A powered ankle trainer needs a support that catches the back of the patient's upper calf. It sits between two upright steel plates, 138 mm apart inside, and is carried by them. All positions are from the ankle axis: each plate has two 3.3 mm holes 29 mm ahead, at heights of 188 and 247 mm, and an upright strap slot whose rear edge is 36.6 mm ahead and must stay open. A drive and its cable move behind the calf, so nothing may reach more than 43 mm behind the axis. The leg presses back with up to 210 N at a height of about 218 mm, when the drive pushes at its limit and the leg's weight rests here too. Foam will line the inside. It is used indoors, and we need 2,000 a year.

The support has to span 138 mm, follow a calf and stop short of the drive. One U of 1.5 mm aluminium sheet does this: laser cut, then rolled, so it needs no forming tool, and powder coated.

The corners have a 60 mm outside radius, which leaves only 18 mm of flat at the back, so the calf lies in a curve. The back stands 42 mm behind the axis, 1 mm inside the limit. The sides run straight from 18 mm ahead of the axis, so they lie flat on the plates where the rivets go. They end at 35.5 mm, just behind the strap slots.

It is 79 mm high, from 178 to 257 mm, which takes in both rivet heights with about 8 mm of sheet above or below each hole. Four 3.2 mm rivets share 210 N, 52 N each, and press on the sheet with 52 / (3.2 × 1.5) = 11 MPa. The front corners are rounded to 3 mm.

The model, in CadQuery:

```python
"""Calf cuff."""

import cadquery as cq

SHEET = 2
THIN_SHEET = 1.5
STAND_W = 75
BUSH_FLANGE_T = 2
CALF_W = STAND_W - SHEET - BUSH_FLANGE_T
CALF_IN = CALF_W - SHEET
CUFF_RIVETS = [(-29, 188), (-29, 247)]
CUFF_FRONT, CUFF_REAR, CUFF_R, CUFF_LOW, CUFF_TOP = -35.5, 42, 60, 178, 257
RIVET_D = 3.2
RIVET_PLAY = 0.1

bend_x = CUFF_REAR - CUFF_R
bend_y = CALF_IN - CUFF_R
inner_y = CALF_IN - THIN_SHEET
inner_rear = CUFF_REAR - THIN_SHEET

# U-shaped section of the folded sheet, open at the front
cuff = (
    cq.Workplane("XY", origin=(0, 0, CUFF_LOW))
    .moveTo(CUFF_FRONT, -CALF_IN)
    .lineTo(bend_x, -CALF_IN)
    .tangentArcPoint((CUFF_REAR, -bend_y), relative=False)
    .lineTo(CUFF_REAR, bend_y)
    .tangentArcPoint((bend_x, CALF_IN), relative=False)
    .lineTo(CUFF_FRONT, CALF_IN)
    .lineTo(CUFF_FRONT, inner_y)
    .lineTo(bend_x, inner_y)
    .tangentArcPoint((inner_rear, bend_y), relative=False)
    .lineTo(inner_rear, -bend_y)
    .tangentArcPoint((bend_x, -inner_y), relative=False)
    .lineTo(CUFF_FRONT, -inner_y)
    .close()
    .extrude(CUFF_TOP - CUFF_LOW)
    .edges("|Y and <X")
    .fillet(3)
)

rivet_holes = (
    cq.Workplane("XZ")
    .pushPoints(CUFF_RIVETS)
    .circle((RIVET_D + RIVET_PLAY) / 2)
    .extrude(CALF_W, both=True)
)

result = cuff.cut(rivet_holes)
```
